- Job: the flexible gear that drives a robot link at 137 N m, 353 at starts, rarely 686.
- Datum: the link's face, z = 0, motor side positive. The link has a 142 mm register and M5 bolts on 132 mm at 15° and every 30°. Pockets in its face, on 132 mm at 0° and every 90°, clear the heads of the M4 screws that hold the gear to its bearing ring, 7 mm across and 4 high.
- An outer bearing ring lies at z = 3.6. It has a 123 mm recess, 2.8 deep, with a 120 × 1.5 O-ring on its floor, and M4 threads on 132 mm at 0° and every 90°.
- A fixed ring, 84 mm bore, starts at z = 6.5; the gear is passed through it.
- An oval bearing, 79.76 mm when round and 11.81 wide, sits at z = 35. It springs the gear ±0.35 mm, 160 times a second.
- The mate has 242 teeth on 82.9 mm, tips on 82.4, from z = 24 to 42. A flat plate closes z = 42.
- No fine hobs; hardened steel can only be ground. 3,000 a year.

The gear must bend easily yet carry 353 N m, so tube and diaphragm are 0.45 mm thick. Torsion is then 353,000/(2π × 40.1² × 0.45) = 78 MPa. A thicker wall would raise the bending stress.

A hat shape takes the torque straight out to the 132 mm circle. It is forged in 42CrMo4, turned, toothed, hardened and ground. The teeth come before hardening, shaped by a form cutter and run out over a 4 mm taper.

There are 240 teeth on 82.2 mm, 13.5 wide, with full-radius roots against fatigue. The sprung tube flares, so they are crowned on a 400 mm radius, sunk 0.1 at the open end. Their tips, on 82.8 mm, pass the fixed ring with 0.6 a side.

A 122.98 mm spigot, 1.6 long, centres the flange and squeezes the O-ring to 1.2. Radii of 2 outside and 2.45 inside keep the wall even round the knee. The tube ends 0.5 short of the plate.

The model, in CadQuery:

```python
"""Flexspline. Toothed tube, diaphragm and flange in one. Over its balls the oval bearing springs the tube 0.35 out, into the mesh,
and 0.35 in, out of it. The stroke grows from 0.27 at the teeth's back end, where the tips pass with 0.09 to spare,
to 0.43 at the open end."""

from math import asin, cos, radians, sin, sqrt
import cadquery as cq

EDGE, SMALL_EDGE = 0.5, 0.3  # chamfers on rims, pilots and bores
BOLT_HOLE = 5.5  # ISO 273 clearance for the user's M5 bolts
SCREW_HOLE = 4.5
SCREWS = 4
PILOT_PLAY = 0.02  # of each gear's ground pilot in its bearing ring
FLEX_TEETH = 240
FLEX_PITCH_D = 82.2  # module 0.34
FLANK_LEAN, TOOTH_W = 12, 0.5
FLEX_TIP, FLEX_ROOT = (0.5, 0.3), (0.55, 0.32)  # a full radius of 0.4 modules joins the flanks across each root
TIP_STOCK = 0.05  # the form cutters also size the tips
CROWN_R, CROWN_Z = 400, 32.5
FLEX_BAND_D = FLEX_PITCH_D + 2 * (FLEX_TIP[1] + TIP_STOCK)
BODY_D = 142  # output pilot, h7
LENGTH = 42
END_GAP = 0.5  # the tube's end stays clear of a flat cover on the circular spline
FLEX_L = LENGTH - END_GAP
FLANGE_T, FLANGE_BORE = 3.6, 116
SPIGOT_D, SPIGOT_L = 123, 1.6  # centres the flange in the outer ring
DIAPHRAGM_Z = FLANGE_T + SPIGOT_L  # its front is flush with the spigot's end
FLEX_BORE = 79.76  # outside of the size 32 flexible bearing
FLEX_WALL = 0.45  # tube and diaphragm
KNEE_R, RIM_R = 2, 1.5  # where the diaphragm meets tube and flange
TEETH_W, TEETH_TAPER = 13.5, 4
TEETH_Z = FLEX_L - TEETH_W
OUTER_CIRCLE, OUTER_BOLTS = 132, 12
OUTER_BOLT_START = 180 / OUTER_BOLTS


def corners(*points):
    """Picks the corners of a half section that lie at the given (radius, height) points."""
    return lambda v: any(abs(v.X - r) + abs(v.Y - z) < 1e-6 for r, z in points)


def tooth_points(count, d, width, outward, inward, z, steps=2):
    """A ring of S-shaped flanks, anticlockwise; each arc has steps + 1 points. The first wave stands out on +X."""
    lean = radians(FLANK_LEAN)

    def arc(radius, height, way):
        turn = asin(sin(lean) + height / radius) - lean
        angles = [lean + turn * k / steps for k in range(steps + 1)]
        return [(d / 2 + way * radius * (sin(a) - sin(lean)), width / 2 - way * radius * (cos(lean) - cos(a))) for a in angles]

    def turned(x, y, angle):
        return cq.Vector(x * cos(angle) - y * sin(angle), x * sin(angle) + y * cos(angle), z)

    falling = arc(*outward, 1)[::-1] + arc(*inward, -1)[1:]
    wave = [(x, -y) for x, y in falling[::-1]] + falling
    return [[turned(x, y, radians(k * 360 / count)) for x, y in wave] for k in range(count)]


def crown(z):
    """How far the flexspline's teeth are sunk at height z."""
    return CROWN_R - sqrt(CROWN_R ** 2 - (z - CROWN_Z) ** 2)


def flex_teeth(z):
    return tooth_points(FLEX_TEETH, FLEX_PITCH_D - 2 * crown(z), TOOTH_W, FLEX_TIP, FLEX_ROOT, z)


def toothed_wire(waves):
    """Four arcs, one land and a round root for each tooth."""
    edges = []
    for wave, following in zip(waves, waves[1:] + waves[:1]):
        arcs = [cq.Edge.makeThreePointArc(*wave[k:k + 3]) for k in (0, 2, 5, 7)]
        # the full radius leads from one tooth's flank into the next one's, without a corner
        root = cq.Edge.makeTangentArc(wave[-1], arcs[-1].tangentAt(1), following[0])
        edges += [*arcs[:2], cq.Edge.makeLine(wave[4], wave[5]), *arcs[2:], root]
    return cq.Wire.assembleEdges(edges)


def flexspline_gaps():
    """What the cutter takes from the band, from the teeth's run-out to past the open end."""
    start, end = TEETH_Z - TEETH_TAPER, LENGTH
    sections = [toothed_wire(flex_teeth(z)) for z in (start, (start + end) / 2, end)]
    teeth = cq.Workplane(obj=cq.Solid.makeLoft(sections))
    return (
        cq.Workplane("XY", origin=(0, 0, start))
        .circle(FLEX_BAND_D / 2 + EDGE)
        .extrude(end - start)
        .cut(teeth, clean=False)
    )


# Round and unsprung, as it is made; the oval bearing bends it only once it is fitted
bore, tube, tip = FLEX_BORE / 2, FLEX_BORE / 2 + FLEX_WALL, FLEX_BAND_D / 2
recess, spigot, rim, back = FLANGE_BORE / 2, (SPIGOT_D - PILOT_PLAY) / 2, BODY_D / 2, DIAPHRAGM_Z - FLEX_WALL
section = (
    cq.Sketch()
    .polygon([(recess, 0), (rim, 0), (rim, FLANGE_T), (spigot, FLANGE_T), (spigot, DIAPHRAGM_Z), (tube, DIAPHRAGM_Z),
              (tube, TEETH_Z - TEETH_TAPER), (tip, TEETH_Z), (tip, FLEX_L), (bore, FLEX_L), (bore, back), (recess, back),
              (recess, 0)])
    .vertices().filter(corners((tube, DIAPHRAGM_Z))).fillet(KNEE_R).reset()
    .vertices().filter(corners((bore, back))).fillet(KNEE_R + FLEX_WALL).reset()
    .vertices().filter(corners((recess, back))).fillet(RIM_R).reset()
    .vertices().filter(corners((recess, 0), (rim, 0), (spigot, DIAPHRAGM_Z), (bore, FLEX_L))).chamfer(SMALL_EDGE).reset()
    .vertices().filter(corners((tip, FLEX_L))).chamfer(EDGE).reset()
)
flexspline = (
    cq.Workplane("XZ")
    .placeSketch(section)
    .revolve(360, (0, 0, 0), (0, 1, 0))
    .copyWorkplane(cq.Workplane("XY", origin=(0, 0, FLANGE_T)))
    .polarArray(OUTER_CIRCLE / 2, OUTER_BOLT_START, 360, OUTER_BOLTS)
    .hole(BOLT_HOLE)
    .copyWorkplane(cq.Workplane("XY", origin=(0, 0, FLANGE_T)))
    .polarArray(OUTER_CIRCLE / 2, 0, 360, SCREWS)
    .hole(SCREW_HOLE)
    .cut(flexspline_gaps(), clean=False)
)

result = flexspline
```
